Two of these rings, 37 mm apart, form the cage of a round plug-in contact. They hold 18 pairs of loose copper plates upright round a 55 mm pin that carries 1600 A at 50 Hz. Radii count from the pin's axis.

- Pairs stand every 20 degrees, each 6 mm thick and up to 6.1 mm. They enter from outside, must slide freely inward and outward, and must stop with their inner edge at radius 34.
- Springs press each pair onto its stop with up to 57 N.
- At one end, a notch in each plate, 2.5 mm high and from radius 31 to 34, straddles the ring. The plate rocks there by 7 degrees.
- Six posts join the rings, at radius 37.5, midway between pairs and 60 degrees apart. Each has a 3 mm shank and a 5 mm shoulder.
- The pin may run 2 mm off centre and must not touch.
- Springs are slid over the plates' backs, at radius 43.5; stand no more than 1 mm proud of them.
- 40,000 a year.

The ring closes round one AC phase, so magnetic steel would heat; I use stainless 304. At 40,000 a year a flat part with this many cuts is a stamping.

Eighteen open slots, 6.3 mm wide, take the pairs with 0.2 mm to spare at their thickest. Their floors at radius 34 are the stops. The bore is 62 mm, which clears an off-centre pin by 1.5 mm and leaves a band 3 mm wide under the slots.

At 1.5 mm thick, the ring has 0.5 mm on each side in the plates' notch for rocking. The inward load puts about 18 × 57 / 2π = 163 N round the band, a mean of only 36 MPa on 4.5 mm².

The six holes are 3.1 mm, which leaves 1.8 mm to the nearest slot, 1.2 times the thickness and enough for piercing. The outside radius of 44 stands only 0.5 mm proud of the plates' backs, and the corners of the slots' mouths are rounded 0.8 mm.

The model, in build123d:

```python
"""Support ring."""

from build123d import *

PAIRS = 18
STEP = 360 / PAIRS
FINGER_T = 3
WAIST_R = 31
SMALL_CORNER = 0.8
RING_T = 1.5
RING_R = 44
ROOT_R = 34  # slot floors, on which the fingers rest
SLOT_W = 2 * FINGER_T + 0.3
SLOT_CORNER = 0.3
POSTS = 6
POST_R = 37.5
SHANK_D = 3
HOLE_D = SHANK_D + 0.1

with BuildPart() as ring:
    with BuildSketch() as star:
        Circle(RING_R)
        with PolarLocations(ROOT_R, PAIRS, STEP / 2):
            RectangleRounded(RING_R, SLOT_W, SLOT_CORNER, align=(Align.MIN, Align.CENTER), mode=Mode.SUBTRACT)
        fillet(star.vertices().group_by(lambda v: round(Vector(v).length))[-1], SMALL_CORNER)
        Circle(WAIST_R, mode=Mode.SUBTRACT)
        with PolarLocations(POST_R, POSTS):
            Circle(HOLE_D / 2, mode=Mode.SUBTRACT)
    extrude(amount=RING_T)

result = ring.part
```
